Design the rear shield of a servo motor, which holds its rear bearing, resolver and two connectors. The housing joint is 0; rearwards is +Z, up is +Y; mm.

- Housing: bore 65, room for a 6 long spigot, O-ring of 1.5 cord; four M4 tie screws at (±30.7, ±18.5), heads 7 across bearing at 11.
- Bearing 28 x 8 from -6 to 2, then a wave washer 1.4 high; 107 N across, 40 N along.
- Resolver stator 36.83 across, from 11 to 27. It turns for trimming, then is clamped. Its 20 mm rotor is already on the shaft when the shield goes on.
- Board headers pass through, long sides round the shaft: 14.2 x 5.4 at radius 25.3, 0°; 5.6 x 4.6 at radius 24.7, 230° and 310°.
- Connectors: two 26 squares, 32 apart, centred at Z 18, Y 43.5; M3 on 20 squares, 19 mm pilots; plugs drop through.
- Cover joint at 32; M3 at (±18.5, ±30.4).
- One M3 earth point.
- IP65, 100 °C; 20,000 a year.

At 20,000 a year, a pressure die pays for a shape with this many pockets. A380 fills its 3.5 web. The die parts at the back of that web, at 6.5, and one slide draws both connector openings upwards out of the pad. The pad is 60 x 27, just larger than the two connector flanges.

The bearing seat ends in a shoulder with a 21 bore, so the 20 mm resolver rotor passes through. The resolver's cup is bored to 36.86, which leaves 0.03 for turning the stator. Its rim stops 0.15 below the stator's end, so three washers on M3 screws bear on the stator and clamp it.

The room behind the web is round, 59 across, with a bay towards each of the four sides. Each header window leaves about 0.4 all round. The tie-screw heads sit in counterbores at 11. A boss below the resolver takes the earth lug and stays unpainted. Fits and joint faces are machined.

The part in CadQuery (millimetres):

```python
"""Rear shield."""

import math
import cadquery as cq

HALF = 36.5  # half of the square section; also the shaft's height
CAST_ARM = 24.5
ROOT_R, EDGE_R = 2, 1
FRONT_L = 33
HOUSING_L = 109
REAR_L = 32
REAR_AT = FRONT_L + HOUSING_L
SIDE_STEP = 0.4  # the rear shield's sides stand proud behind its parting line
DRAFT, CORE_DRAFT = 1, 2  # degrees on the castings' outsides and insides
STOCK = 0.5
PAD_STOCK = 0.8
REAR_BORE = 65
SPIGOT_L = 6
SPIGOT_PLAY = 0.04
RING_GROOVE_W = 2.15
RING_GROOVE_DEPTH = 1.15
RING_LAND = 2.2
TIE_X = 30.7
TIE_Y = 18.5
TIE_SEAT = 11
TIE_HOLE = 4.5
TIE_COUNTERBORE = 7.5
TIES = [(a * TIE_X, b * TIE_Y) for a, b in ((1, 1), (-1, 1), (-1, -1), (1, -1))]
CORNERS = [(a * TIE_Y, b * TIE_X) for a, b in ((1, 1), (-1, 1), (-1, -1), (1, -1))]  # lightening cores
COVER_SCREWS = [(a * 18.5, b * 30.4) for a, b in ((1, 1), (-1, 1), (-1, -1), (1, -1))]
M3_THREAD = 6.2
M3_DRILLED = 7.2
REAR_BEARING, REAR_BEARING_AT = (12, 28, 8), REAR_AT - SPIGOT_L  # 6001, floating
REAR_BEARING_END = REAR_BEARING_AT + REAR_BEARING[2]
WAVE_H = 1.4
REAR_SEAT_FLOOR = REAR_BEARING_END + WAVE_H - REAR_AT
REAR_STOP_D = 21
THREE = (90, 210, 330)  # angles of the resolver's clamp screws
TEETH, FIRST_SLOT = 9, 10
PITCH = 360 / TEETH
FIRST_TOOTH = FIRST_SLOT + PITCH / 2
SENSOR_ANGLE = FIRST_SLOT + 6 * PITCH
BRAKE_ANGLE = FIRST_TOOTH + 7 * PITCH
PHASE_PLUG, BRAKE_PLUG, SENSOR_PLUG = (3, 4.2, 12.6, 3.8, 1, 1), (2, 2, 4, 3, 0.7, 1), (2, 2, 4, 3, 0.7, -1)
HEADERS = {PHASE_PLUG: (25.3, 0), BRAKE_PLUG: (24.7, BRAKE_ANGLE), SENSOR_PLUG: (24.7, SENSOR_ANGLE - PITCH / 2)}  # radius and angle on the board
SHROUD = 0.7
PLUG_PLAY = 0.1
WINDOW_PLAY = 0.4
RESOLVER_L = 16
RESOLVER_AT = 153
RESOLVER_END = RESOLVER_AT + RESOLVER_L
RESOLVER_SEAT_D, RESOLVER_STOP_D, RESOLVER_HUB_D, CLAMP_R = 36.86, 34, 42, 21.6
CLAMP_FACE = RESOLVER_END - 0.15 - REAR_AT  # under the resolver's end, so that the washers bear on it and heel on the bosses
PARTING = 6.5
WEB_T, ROOM_R, SIDE_BAY_W, TOP_BAY_W, BAY_AT = 3.5, 29.5, 25, 28, 33
EARTH_AT = (0, -27)
EARTH_TOP = 18
PAD_W, PAD_L, PAD_AT, PAD_UNDER, PAD_TOP = 60, 27, 18, 33.5, 43.5
SOCKET_D, SOCKET_DEPTH, PASSAGE_D, PASSAGE_X, PASSAGE_FROM, PASSAGE_AT = 19, 5, 14, 15, 20, 17  # the inner plugs pass through
CONNECTOR_PITCH = 32
BASE_SCREWS = 20
PAD_SCREWS = [(s * CONNECTOR_PITCH / 2 + a * BASE_SCREWS / 2, PAD_AT + b * BASE_SCREWS / 2) for s in (1, -1) for a in (1, -1) for b in (1, -1)]


def polar(radius, angle):
    return radius * math.cos(math.radians(angle)), radius * math.sin(math.radians(angle))


def lean(length, angle):
    return length * math.tan(math.radians(angle))


def half_section(*points):
    """A half section of (radius, z) points, to be revolved about Z."""
    return cq.Workplane("XZ").polyline(points).close()


def drafted(outline, z, length, draft):
    """A solid from the sketched outline at height z, narrowing by the draft along its length."""
    start = list(outline)[0].outerWire().translate(cq.Vector(0, 0, z))
    end = start.offset2D(-lean(abs(length), draft), "intersection")[0].translate(cq.Vector(0, 0, length))
    return cq.Workplane(obj=cq.Solid.makeLoft([start, end]))


def spread(tool, points):
    """Copies of a solid at all the points."""
    shape = tool.val()
    return cq.Workplane("XY").pushPoints(points).eachpoint(lambda loc: shape.moved(loc))


def body_outline(half, arm, step=0):
    """The square with stepped corners. The sides stand out by step."""
    limit = half - EDGE_R
    inner = cq.selectors.BoxSelector((-limit, -limit, -1), (limit, limit, 1))
    return (
        cq.Sketch()
        .rect(2 * (half + step), 2 * (arm + step))
        .rect(2 * arm, 2 * half)
        .clean()
        .vertices(inner)
        .fillet(ROOT_R)
        .reset()
        .vertices(-inner)
        .fillet(EDGE_R)
        .reset()
    )


def tapped_hole(size, core, thread, drilled):
    """A blind tapped or reamed hole with its countersink, running from z = 0 towards -Z."""
    r, c = size / 2, core / 2
    return half_section((0, 1), (r + 0.2, 1), (r + 0.2, 0), (r, -0.2), (r, -thread), (c, -thread), (c, -drilled), (0, -drilled - lean(c, 20))).revolve()


def round_pin(*points):
    """A pin or core from its (radius, z) points."""
    return half_section((0, points[0][1]), *points, (0, points[-1][1])).revolve()


def header_place(plug):
    """Where that plug's header stands: its X runs round the shaft, and its Y points to it."""
    radius, angle = HEADERS[plug]
    return cq.Location((*polar(radius, angle), 0), (0, 0, 1), angle + 90)


def spigot_points(bore):
    """A spigot's outside as (radius, distance from the joint face): O-ring groove, and a lead-in at the tip."""
    r, floor = (bore - SPIGOT_PLAY) / 2, bore / 2 - RING_GROOVE_DEPTH
    end = RING_LAND + RING_GROOVE_W
    return [(r, 0), (r, RING_LAND), (floor, RING_LAND), (floor, end), (r, end), (r, SPIGOT_L - 0.5), (r - 0.5, SPIGOT_L)]


def room_outline():
    """The resolver's room at the cover's joint: round, with a bay in each side"""
    return (
        cq.Sketch()
        .circle(ROOM_R)
        .rect(2 * BAY_AT, SIDE_BAY_W)
        .rect(TOP_BAY_W, 2 * BAY_AT)
        .clean()
        .vertices()
        .fillet(2)
        .reset()
    )


def passage_cores():
    """The two stepped openings under the connectors and the lightening slot between them, drawn upwards out of the pad"""
    floor, top = PAD_TOP - SOCKET_DEPTH, PAD_TOP + 1
    spread_out = lean(top - floor, 2 * CORE_DRAFT)
    # Built upright, then turned to point along Y
    cores = (
        cq.Workplane("XY", origin=(0, -PAD_AT, floor))
        .slot2D(22, 3, 90)
        .workplane(offset=top - floor)
        .slot2D(22 + 2 * spread_out, 3 + 2 * spread_out, 90)
        .loft()
        .faces("<Z")
        .edges()
        .fillet(0.6)
    )
    socket = round_pin((SOCKET_D / 2, floor), (SOCKET_D / 2 + spread_out, top)).faces("<Z").edges().fillet(0.6)
    passage = round_pin((PASSAGE_D / 2 - lean(floor - PASSAGE_FROM, CORE_DRAFT), PASSAGE_FROM), (PASSAGE_D / 2, floor))
    for side in (1, -1):
        cores = cores.union(socket.translate((side * CONNECTOR_PITCH / 2, -PAD_AT, 0)))
        cores = cores.union(passage.translate((side * PASSAGE_X, -PASSAGE_AT, 0)))
    return cores.rotate((0, 0, 0), (1, 0, 0), -90)


def corner_cores():
    """Lightening cores from the joint face: short under the pad, long towards the lower cover screws"""
    cores = cq.Workplane("XY")
    for x, y in CORNERS:
        depth = 6 if y > 0 else 21
        core = round_pin((3, -STOCK), (3 - lean(depth, 3), depth), (2.3 - lean(depth, 3), depth + 0.7))
        cores = cores.add(core.translate((x, y, 0)))
    return cores


def rear_casting():
    """The rear shield as it leaves the die, parted at the back of its web."""
    tip, back, web, hub_top = -SPIGOT_L - STOCK, REAR_L + STOCK, PARTING - WEB_T, CLAMP_FACE + STOCK
    pad_section = cq.Sketch().push([(0, (PAD_UNDER + PAD_TOP + PAD_STOCK) / 2)]).rect(PAD_W, PAD_TOP + PAD_STOCK - PAD_UNDER)
    pad = (
        drafted(pad_section, PARTING, PAD_AT + PAD_L / 2 - PARTING, DRAFT)
        .union(drafted(pad_section, PARTING, PAD_AT - PAD_L / 2 - PARTING, 2 * CORE_DRAFT))
        .edges("|Y")
        .edges(">Z or <Z")
        .fillet(1.8)
    )
    room = drafted(room_outline(), back, PARTING - back, CORE_DRAFT).faces("<Z").edges().fillet(0.8)

    casting = (
        drafted(body_outline(HALF, CAST_ARM, step=SIDE_STEP), PARTING, back - PARTING, DRAFT)
        .union(drafted(body_outline(HALF, CAST_ARM), PARTING, -STOCK - PARTING, CORE_DRAFT))
        .union(pad)
    )
    # Spigot and bearing hub
    casting = casting.union(round_pin((REAR_BORE / 2 + STOCK, 0), (REAR_BORE / 2 + 0.3, tip)))
    casting = casting.cut(
        half_section((17.2, tip - 3), (30, tip - 3), (29.5, web), (17.9, web)).revolve().edges("%CIRCLE").fillet(0.8)
    )
    # Room for resolver and leads, with the resolver's hub and the screw bosses
    casting = casting.cut(room).cut(passage_cores())
    foot = lean(hub_top - PARTING, CORE_DRAFT)
    casting = casting.union(round_pin((RESOLVER_HUB_D / 2 + foot, PARTING), (RESOLVER_HUB_D / 2, hub_top)))
    casting = casting.union(spread(round_pin((3.5 + foot, PARTING), (3.5, hub_top)), [polar(CLAMP_R, a) for a in THREE]))
    casting = casting.union(drafted(cq.Sketch().push([EARTH_AT]).rect(7.5, 14), PARTING, EARTH_TOP - PARTING, CORE_DRAFT))
    seat, floor = REAR_BEARING[1] / 2 - 0.3, REAR_SEAT_FLOOR - STOCK
    cup, step = RESOLVER_SEAT_D / 2 - 0.3, RESOLVER_AT - REAR_AT + STOCK
    casting = casting.cut(
        half_section((0, tip), (seat, tip), (seat - 0.5, floor), (REAR_STOP_D / 2 + 0.35, floor), (REAR_STOP_D / 2, PARTING), (RESOLVER_STOP_D / 2 - 0.4, PARTING),
                     (RESOLVER_STOP_D / 2, step), (cup - 0.6, step), (cup, hub_top), (0, hub_top)).revolve()
    )
    casting = (
        casting.edges("%CIRCLE")
        .filter(lambda e: abs(e.radius() - RESOLVER_STOP_D / 2 + 0.4) < 0.01 and abs(e.Center().z - PARTING) < 0.01)
        .fillet(0.8)
    )
    # A window for each header
    for plug in HEADERS:
        width, height = (size + 2 * (PLUG_PLAY + SHROUD + WINDOW_PLAY) for size in plug[2:4])
        window = cq.Sketch().push([header_place(plug)]).rect(width, height).reset().vertices().fillet(1.3).reset()
        casting = casting.cut(drafted(window, PARTING, -WEB_T - 1, -1.5 * CORE_DRAFT))
    # Cored screw holes
    casting = casting.cut(spread(round_pin((2.05, -1), (1.6, PARTING), (2, TIE_SEAT + STOCK), (2.75, TIE_SEAT + STOCK), (3.5, back)), TIES))
    casting = casting.cut(spread(round_pin((1.5, back), (1.25, REAR_L), (0.9, REAR_L - M3_DRILLED)), COVER_SCREWS))
    return casting.cut(corner_cores())


seat, floor = REAR_BEARING[1] / 2, REAR_SEAT_FLOOR
cup, step, hub_top = RESOLVER_SEAT_D / 2, RESOLVER_AT - REAR_AT, CLAMP_FACE
shield = rear_casting()
# Joint face, spigot and bearing seat
shield = shield.cut(
    half_section((46, 0), *[(r, -z) for r, z in spigot_points(REAR_BORE)], (seat + 0.5, -SPIGOT_L), (seat, 0.5 - SPIGOT_L), (seat, floor), (0, floor), (0, -8), (46, -8)).revolve()
)
# Cover's joint face and resolver seat
shield = shield.cut(cq.Workplane("XY", origin=(0, 0, REAR_L)).circle(46).extrude(2))
shield = shield.cut(
    half_section((0, step), (cup, step), (cup, hub_top - 0.3), (cup + 0.3, hub_top), (27, hub_top), (27, hub_top + 2), (0, hub_top + 2)).revolve()
)
shield = shield.cut(cq.Workplane("XY", origin=(0, PAD_TOP + 1, PAD_AT)).box(PAD_W + 2, 2, PAD_L + 2))
shield = shield.cut(cq.Workplane("XY").pushPoints(TIES).circle(TIE_HOLE / 2).extrude(REAR_L))
shield = shield.cut(cq.Workplane("XY", origin=(0, 0, TIE_SEAT)).pushPoints(TIES).circle(TIE_COUNTERBORE / 2).extrude(REAR_L))
screw_hole = tapped_hole(3, 2.5, M3_THREAD, M3_DRILLED)
shield = shield.cut(
    spread(screw_hole, [(x, y, REAR_L) for x, y in COVER_SCREWS] + [(*polar(CLAMP_R, a), hub_top) for a in THREE] + [(*EARTH_AT, EARTH_TOP)])
)
shield = shield.cut(spread(screw_hole.rotate((0, 0, 0), (1, 0, 0), -90), [(x, PAD_TOP, z) for x, z in PAD_SCREWS]))

result = shield
```
